This part frames the main brush of a robot vacuum from below. Owners remove it by hand to clear hair. Datum: roller axis, 19 above the floor; x along it.

- Roller: 39.6 across, x −75 to 77.
- Housing: its walls end 13 below the axis, and reach 23 fore and aft.
- Rear ledges, level with the axis: x ±45, back edge at 23.8, between cheeks 8.4 apart.
- Front ledges, same level: |x| 40.25 to 43.5, 22 to 28.7 forward.
- Roller's end bearing: a 12 mm cap, x 81.5 to 90. It sits in a slot of the housing's end wall, x 86 to 88 and 12.2 wide, which is open below and outward; this part must hold it.
- Rubber scraper, 1.5 thick: three tabs 16 wide at x −55, 0 and 55, 17.5 behind the axis.

The housing can swing up 7° about a pivot 40 ahead of the roller's axis and level with it, which raises the roller 5 mm and this part's front edge 1.8; this part must lift it over rug edges. It meets grit, hair and damp. Make 300,000 yearly.

Hand removal, on ledges that already exist, asks for snap features moulded in one piece with the frame. ABS bends enough for that, and the mould reaches through the plate to form the barbs without slides.

The frame is 1.8 thick and runs 4.2 above the floor. Its opening, 154 by 31, clears the roller by 1 at each end. In front a lip rises 5.5 over a reach of 2.7 and rides up on rug edges. The housing's swing takes the sole's front edge to 4.2 + 1.8 = 6 above the floor; over a higher edge the robot itself must rise.

Two hooks go in first at the rear. They are 8 wide between the 8.4 cheeks, which fixes the frame along the roller. In front stand two U-shaped latches, whose free legs are pinched inward. Each barb overlaps its ledge by 0.75. With a leg 9 long and 1.9 thick that means up to 2.6 % strain, less what the U's bridge gives; repeated opening is to be tested.

A saddle carries the bearing cap, and a small wall behind it stops it sliding out. Three slots take the scraper's tabs.

CAD program (CadQuery, mm):

```python
"""Brush guard. Hooks on at the rear. In front it has two latches, each a U whose free leg is pinched toward the other."""

import cadquery as cq

DRAFT = 0.6
BARB = 0.8
ROLLER_HALF = 76
ROLLER_X = 1
TUNNEL_R, TUNNEL_X, TUNNEL_DROP, GUARD_T = 21, (-80, 86), 13, 1.8
GUARD_HOOK_X = 45
SCRAPER_Y = 17.5
SCRAPER_TABS = (-55, 0, 55)
LATCH_X, LATCH_Y, LATCH_TOP, LATCH_BARB, FINGER_W = 40, (-28.7, -23.4), 11, 1, 13  # the guard's two pinch latches
GUARD_LIP = (2.7, 5.5)
HOOK_Y = TUNNEL_R + 3


def block(x0, x1, y0, y1, z0, z1, taper=0):
    """A block between the given limits; with a taper it narrows on the way up."""
    return (
        cq.Workplane("XY", origin=((x0 + x1) / 2, (y0 + y1) / 2, z0))
        .rect(x1 - x0, y1 - y0)
        .extrude(z1 - z0, taper=taper or None)
    )


def hook_relief(length, start=-2.6, wide=8):
    """The room under a hook's square barb, which steel fills in the mould."""
    return block(0, 2.2, -wide / 2 - 0.6, wide / 2 + 0.6, start, length, DRAFT)


def hook(length, start=-2.6, wide=8, barb=BARB):
    """A snap arm that stands on z = 0; its barb points to +x and catches at z = length."""
    crest = length + 0.6
    lead_in = (
        cq.Workplane("XZ")
        .polyline([(barb - 0.1, crest + 0.1), (2, crest + 0.1), (2, crest + 2.6), (-0.3, crest + 2.6)])
        .close()
        .extrude(wide, both=True)
    )
    return (
        block(-1.3, barb, -wide / 2, wide / 2, 0, crest + 2.2, DRAFT)
        .cut(hook_relief(length, start, wide))
        .cut(lead_in)
    )


x0, x1, y = TUNNEL_X[0] - 2, TUNNEL_X[1] + 6.3, HOOK_Y + 2
top, u = -TUNNEL_DROP, LATCH_X
low = top - GUARD_T
y0, y1, high = -y, -y - GUARD_LIP[0], low + GUARD_LIP[1]

guard = (
    cq.Workplane("XY", origin=(0, 0, low))
    .polyline([(x0, -y + 5), (x0 + 5, -y), (x1 - 5, -y), (x1, -y + 5), (x1, y), (x0, y)])
    .close()
    .extrude(GUARD_T)
    .edges("|Z and >Y")
    .fillet(2)
)

# A lip in front lifts the housing over rugs and thresholds
lip = (
    cq.Workplane("YZ", origin=(x0 + 5, 0, 0))
    .polyline([(y0, low), (y1, high), (y1 + 1.4, high), (y0 + 0.5, top), (y0 + 0.5, low)])
    .close()
    .extrude(x1 - x0 - 10)
)
guard = guard.union(lip)
for x, s in ((x0 + 5, 1), (x1 - 5, -1)):
    lip_end = (
        cq.Workplane("XZ", origin=(0, -20, 0))
        .polyline([(x - s, top), (x + s, top), (x + s * 6, top + 5), (x - s, top + 5)])
        .close()
        .extrude(12)
    )
    guard = guard.cut(lip_end)

roller_opening = (
    block(ROLLER_X - ROLLER_HALF - 1, ROLLER_X + ROLLER_HALF + 1, -15.6, 15.6, low, top)
    .edges("|Z")
    .fillet(3)
)
guard = guard.cut(roller_opening)
for x in SCRAPER_TABS:
    guard = guard.cut(block(x - 8, x + 8, SCRAPER_Y, SCRAPER_Y + 1.5, low, top))

for x in (GUARD_HOOK_X, -GUARD_HOOK_X):
    relief, arm = (
        shape.rotate((0, 0, 0), (0, 0, 1), -90).translate((x, HOOK_Y, top))
        for shape in (hook_relief(TUNNEL_DROP + 0.05), hook(TUNNEL_DROP + 0.05))
    )
    guard = guard.cut(relief).union(arm)

# The latches stand on the lip's slope; their free legs end 1.8 above the sole
opening = block(u - 5.8, u + 1, LATCH_Y[0] - 1, LATCH_Y[1] + 0.8, low, high)
plan = (
    cq.Workplane("YZ", origin=(-70, 0, 0))
    .polyline([
        (y0, low), (y1, high), (y1 + 0.3, LATCH_TOP),
        (LATCH_Y[1] - 0.3, LATCH_TOP), (LATCH_Y[1], top), (LATCH_Y[1], low),
    ])
    .close()
    .extrude(140)
)
latch = (
    cq.Workplane("XZ")
    .polyline([
        (u - 8.4, low), (u, low), (u, 0.05), (u + LATCH_BARB, 0.05),
        (u + LATCH_BARB, 0.7), (u - 0.05, 3.4), (u - 0.2, LATCH_TOP), (u - 8, LATCH_TOP),
    ])
    .close()
    .extrude(40)
    .edges("|Y and >Z")
    .fillet(2.5)
    .intersect(plan)
)

# What is open round a latch's free leg: the inside of its U, and the room under its barb, where the finger goes
room_plan = block(-70, 70, LATCH_Y[0] - 3, LATCH_Y[1] + 0.8, low, LATCH_TOP, DRAFT)
inside = (
    cq.Workplane("XZ")
    .polyline([(u - 5.9, low), (u - 1.7, low), (u - 2.1, LATCH_TOP - 2), (u - 5.6, LATCH_TOP - 2)])
    .close()
    .extrude(40)
    .edges("|Y and >Z")
    .fillet(1.2)
    .intersect(room_plan)
)
under = (
    cq.Workplane("XZ")
    .polyline([(u - 0.2, low), (u + FINGER_W, low), (u + FINGER_W - 0.2, 0.05), (u, 0.05)])
    .close()
    .extrude(40)
    .intersect(room_plan)
)
foot = block(u - 3, u + 1, LATCH_Y[0], LATCH_Y[1] + 0.5, low, top)

guard = guard.cut(opening).cut(opening.mirror("YZ"))
guard = guard.union(latch).union(latch.mirror("YZ"))
for room in (inside, under, foot):
    guard = guard.cut(room).cut(room.mirror("YZ"))

# carries the end cap
cap_rest = (
    cq.Workplane("YZ", origin=(TUNNEL_X[1] + 0.2, 0, 0))
    .polyline([(-5.8, top), (5.8, top), (2, -6.05), (-2, -6.05)])
    .close()
    .extrude(1.8)
)
guard = guard.union(cap_rest)
guard = guard.union(block(x1 - 2, x1, -5, 5, top, 0, DRAFT))  # holds it in

result = guard
```
